Two of these plates, 125 mm apart, form the frame of a robot's spot welding gun. Either must fit either side. Datum: hub centre, x forward, z up, mm.
- Robot strap: six M10 on radius 46 from 0°; 8 mm dowels at (0, ±46), loose in the strap.
- Transformer, which earths the plate through this joint: M10 at (−165, 55) and (−165, 135).
- Arm root: 18 mm insulating sleeves at x 154 and 248, z 94 and 160. They carry 2.5 kN, acting forward at z −185.
- Actuator: M10 at x −37.5 and 15.5, z −168 and −124; also x −55, −5 and 45, z −246. Its 8 mm dowels stand at (−37.5, −146), (15.5, −146), (−30, −246), (20, −246).
- A sister gun's pivots: 52 mm at (225, 15), 25 mm at (−11, −190), with fixing screws round both: M8 on radius 40 at 73°, 180° and 287° round the first; M5 on radius 17 at 0°, 90°, 180° and 270°, and on radius 20 at 45°, 225° and 315°, round the second.
- A motor fills x below −88 under z −65. Keep behind x 300.
- 600 a year.

The plate has to carry five neighbours and serve both sides. I rout it from 15 mm aluminium tooling plate. Every hole goes straight through, so either face can lie outward. Both faces have the same chamfers: 0.5 mm on the dowel holes and bores, 0.3 mm on the threads. Chamfers on one face only would lie inward on one of the two plates, while dowels, sleeves and hub screws enter from outside.

The arm's load acts 312 mm below the middle of the sleeves: 2.5 kN × 0.312 m = 780 N m. Four sleeves at 57 mm radius take 3.4 kN each, plus 0.6 kN direct. On 18 × 14 mm between the chamfers that is at most 16 MPa.

The hub's M10 holes are tapped in the plate, 1.5 diameters deep. Its dowels are pressed in, while the actuator's slip into 8.03 mm holes. Two windows save mass. The rear edge is cut in beside the motor, and the nose ends at x 282.

Round the transformer's screws the plate is bare metal, since it must conduct there. Two 9 mm holes at z −224 are spare.

CAD program (CadQuery, mm):

```python
"""Side plate, drawn flat about the hub centre: x is forward, y here is the brief's z, and the thickness runs along z from 0 to 15."""

import math
import cadquery as cq

SIDES = (-1, 1)


def grid(a, b, x=0, y=0):
    """The four corners at +-a, +-b about (x, y)."""
    return [(x + i * a, y + j * b) for i in SIDES for j in SIDES]


def polar(r, angles, x=0, y=0):
    return [(x + r * math.cos(math.radians(a)), y + r * math.sin(math.radians(a))) for a in angles]


CLEAR = {3: 3.4, 4: 4.5, 5: 5.5, 6: 6.6, 8: 9, 10: 11, 12: 13.5}
DOWEL, PRESS, SLIP = 8, 0.03, 0.03
DOWEL_PRESS, DOWEL_SLIP = DOWEL - PRESS, DOWEL + SLIP  # an m6 dowel is pressed into one piece and slips into the other; both are stock reamers
LEAD_IN = 0.5
EDGE_BREAK = 0.3
PLATE_T = 15
SIDE_OUTLINE = [(-189, 38, 2), (-79, 8, 10), (-68, -37, 20), (-56, -52, 15), (-56, -166, 15), (-67, -186, 3), (-67, -249, 2), (-60, -256, 2),
                (53, -256, 3), (97, -197, 50), (220, -160, 185), (244, -42, 25), (282, -5, 22), (282, 32, 22), (263, 57, 30), (263, 194, 3),
                (256, 201, 3), (-32, 201, 20), (-189, 154, 2)]
UPPER_WINDOW = [(62, 36, 10), (146, 36, 17), (151, 61, 14), (135, 76, 14), (134, 101, 18), (90, 123, 110), (34, 123, 15), (10, 83, 10), (45, 60, 40)]
LOWER_WINDOW = [(72, -26, 14), (55, -52, 50), (27, -72, 20), (27, -112, 14), (53, -139, 12), (130, -124, 100), (173, -60, 18), (141, -26, 14)]
NOSE, NOSE_D = (225, 15), 52  # pivot bore of the scissor gun
NOSE_HOLES = polar(40, (73, 180, 287), *NOSE)
TRUNNION, TRUNNION_D = (-11, -190), 25  # trunnion bore of the scissor gun
TRUNNION_HOLES = polar(17, (0, 90, 180, 270), *TRUNNION) + polar(20, (45, 225, 315), *TRUNNION)
HUB_R = 46
HUB_SCREWS, HUB_DOWELS = polar(HUB_R, range(0, 360, 60)), polar(HUB_R, (90, 270))
LEG_SCREWS = grid(26.5, 22, TRUNNION[0], -146)
LEG_DOWELS = [(x, -146) for x, z in LEG_SCREWS[::2]]
ROW_Z, ROW_PITCH = -246, 50
FOOT_X = -5


def row(x, z, count):
    """Three screws, or the two dowels between them."""
    return [(x + (k - (count - 1) / 2) * ROW_PITCH, z) for k in range(count)]


FOOT_SCREWS, FOOT_DOWELS = row(FOOT_X, ROW_Z, 3), row(FOOT_X, ROW_Z, 2)
SPARE_HOLES = [(x, -224) for x, z in FOOT_SCREWS[::2]]
ROOT = (201, 139)  # middle of the arm clamp
CLAMP_AT = [(ROOT[0] + s * 47, ROOT[1] + y) for y in (21, -45) for s in SIDES]
SLEEVE_D = 18
TRAFO_Z = 95
TRAFO_SCREWS = [(-165, TRAFO_Z + s * 40) for s in SIDES]


def outline(corners):
    """A sketch through corners (x, y, radius)."""
    points = [(x, y) for x, y, radius in corners]
    sketch = cq.Sketch().polygon(points + points[:1])
    for x, y, radius in corners:
        sketch = sketch.vertices(cq.NearestToPointSelector((x, y, 0))).fillet(radius).reset()
    return sketch


def chamfered_holes(points, d, chamfer=LEAD_IN):
    """Cutters chamfered alike on both faces, since either can lie outward."""
    r = d / 2
    cutter = (
        cq.Workplane("XZ")
        .polyline([(0, 0), (r + chamfer, 0), (r, chamfer), (r, PLATE_T - chamfer), (r + chamfer, PLATE_T), (0, PLATE_T)])
        .close()
        .revolve(360, (0, 0, 0), (0, 1, 0))
        .val()
    )
    return cq.Workplane("XY").pushPoints(points).eachpoint(lambda loc: cutter.moved(loc))


plate = cq.Workplane("XY").placeSketch(outline(SIDE_OUTLINE)).extrude(PLATE_T)
for window in (UPPER_WINDOW, LOWER_WINDOW):
    plate = plate.cut(cq.Workplane("XY").placeSketch(outline(window)).extrude(PLATE_T))

result = (
    plate
    .pushPoints(FOOT_SCREWS + LEG_SCREWS + TRAFO_SCREWS).circle(CLEAR[10] / 2).cutThruAll()
    .pushPoints(NOSE_HOLES + SPARE_HOLES).circle(CLEAR[8] / 2).cutThruAll()
    .cut(chamfered_holes(CLAMP_AT, SLEEVE_D))
    .cut(chamfered_holes(HUB_SCREWS, 10, EDGE_BREAK))
    .cut(chamfered_holes(TRUNNION_HOLES, 5, EDGE_BREAK))
    .cut(chamfered_holes(LEG_DOWELS + FOOT_DOWELS, DOWEL_SLIP))
    .cut(chamfered_holes(HUB_DOWELS, DOWEL_PRESS))
    .cut(chamfered_holes([NOSE], NOSE_D))
    .cut(chamfered_holes([TRUNNION], TRUNNION_D))
)
```
